Job: a folding point on a fishing clipper that loosens knots and clears hook eyes down to 0.8 mm.

- It turns right round on a 5.5 mm shoulder, under a fixed flange 6.8 mm across.
- Disc springs 7.5 mm across press it up against that flange with 47 N. They are its only brake.
- Folded, it lies along the body and must stay within 5 mm of the centre line and 50 mm of the pivot.
- A knife turns 0.6 mm below it, so nothing may hang under its lower face.
- Wet fingers must find a hold on its top.
- 200,000 are needed a year.

Clearing a 0.8 mm eye calls for a fine, hard tip, so this is 0.8 mm stainless 420, blanked, hardened and ground at the point.

The eye is 7.6 mm across with a 5.6 mm hole, which gives flange and springs a full ring to press on. The shank keeps that width to about x = 21, then narrows to a neck of 1.3 mm, still wide enough to blank in this sheet. It ends 42 mm from the pivot.

The tip is ground on three sides to 0.4 mm wide and 0.3 mm thick. The top slopes at 5 degrees and the flanks widen at 12 degrees each, so the point's underside is back to full neck width within about 2 mm and stays stout.

For the fingernail a round bump, 0.6 mm high, is pressed up 13.5 mm from the pivot. It is hollow below, so the lower face stays clear of the knife.

CAD program (FreeCAD, mm):

```python
"""Pick."""

import FreeCAD as App
import Part
from FreeCAD import Vector

TOOL_T, TOOL_R, PIVOT_HOLE = 0.8, 3.8, 5.6
PICK_L, PICK_NECK, BUMP_X, BUMP_R, BUMP_H = 42, 1.3, 13.5, 2.2, 0.6
POINT_W, POINT_T = 0.4, 0.3  # the neck's end is ground to a point that enters hook eyes
POINT_TAPER, POINT_ANGLE, POINT_FLANK = 5, 12, 60  # slope of its top; its flanks in plan and from the face

BUMP = Vector(BUMP_X, 0, TOOL_T + BUMP_H - BUMP_R)

sides = Part.makePolygon([
    Vector(0, -TOOL_R, 0),
    Vector(25, -TOOL_R, 0),
    Vector(36.5, -PICK_NECK / 2, 0),
    Vector(PICK_L, -PICK_NECK / 2, 0),
    Vector(PICK_L, PICK_NECK / 2, 0),
    Vector(36.5, PICK_NECK / 2, 0),
    Vector(25, TOOL_R, 0),
    Vector(0, TOOL_R, 0),
])
end = Part.Arc(Vector(0, TOOL_R, 0), Vector(-TOOL_R, 0, 0), Vector(0, -TOOL_R, 0)).toShape()
pick = Part.Face(Part.Wire(sides.Edges + [end])).extrude(Vector(0, 0, TOOL_T))
for x, radius in ((25, 30), (36.5, 15), (PICK_L, 0.4)):
    corners = [
        e for e in pick.Edges
        if e.BoundBox.ZLength > TOOL_T / 2 and abs(e.CenterOfMass.x - x) < 0.01
    ]
    pick = pick.makeFillet(radius, corners)
pick = pick.cut(Part.makeCylinder(PIVOT_HOLE / 2, TOOL_T))

# a hold for the fingernail
pick = (
    pick.fuse(Part.makeSphere(BUMP_R).translated(BUMP))
    .cut(Part.makeSphere(BUMP_R - TOOL_T).translated(BUMP))
    .cut(Part.makeBox(10, 10, 10, Vector(BUMP_X - 5, -5, -10)))
)

# the point: its sloping top, then its two flanks
top = Part.makeBox(20, 10, 5, Vector(-10, -5, 0))
top.rotate(Vector(0, 0, 0), Vector(0, 1, 0), POINT_TAPER)
top.translate(Vector(PICK_L, 0, POINT_T))
pick = pick.cut(top)
for hand in (1, -1):
    flank = Part.makeBox(10, 4, 2, Vector(-5, -2, 0))
    flank.rotate(Vector(0, 0, 0), Vector(1, 0, 0), hand * POINT_FLANK)
    flank.rotate(Vector(0, 0, 0), Vector(0, 0, 1), hand * POINT_ANGLE)
    flank.translate(Vector(PICK_L, -hand * POINT_W / 2, 0))
    pick = pick.cut(flank)

result = pick.removeSplitter()
Part.show(result)
```
